- Covers a hand opening in the side of a robot's cast column, through which a fitter reaches the cables inside.
- From the opening's centre: the opening is 82 mm wide and 104 high; M6 threads 14 mm deep stand at ±54 across and ±65 up.
- The wall round it is flat but unmachined. A raised pad begins 89 mm to one side of the centre.
- No load apart from knocks; the panel comes off at services.
- Sand dust and slurry splashes outside. The parts behind it have seals of their own.
- 60 a year.

A cover that carries nothing can be a flat sheet: 2 mm DC01, laser-cut, tumbled so that it's safe to handle, and powder-coated.

It measures 130 × 152 mm. That overlaps the opening by 24 mm all round and puts the four 6.6 mm screw holes 11 mm from the edges. The side edge ends 24 mm short of the raised pad. Corners of 8 mm leave nothing sharp to catch a sleeve.

I add no gasket. The panel lies on raw casting and sheds splashes and most of the dust, but it isn't a seal, and the parts behind it don't need one. An M6 × 12 screw still finds 10 mm of thread behind the sheet.

The part in CadQuery (millimetres):

```python
"""Access panel. The opening's centre lies at x = 165, y = 482, and the wall's face at z = 0."""

import cadquery as cq

CLEAR = {3: 3.4, 4: 4.5, 5: 5.5, 6: 6.6, 8: 9, 10: 11, 12: 13.5, 16: 17.5, 20: 22}

PANEL_T = 2

result = (
    cq.Workplane("XY", origin=(165, 482, 0))
    .rect(130, 152)
    .extrude(PANEL_T)
    .edges("|Z")
    .fillet(8)
    .faces("<Z")
    .workplane(origin=(165, 482, 0))
    .rect(2 * 54, 2 * 65, forConstruction=True)
    .vertices()
    .hole(CLEAR[6])
)
```
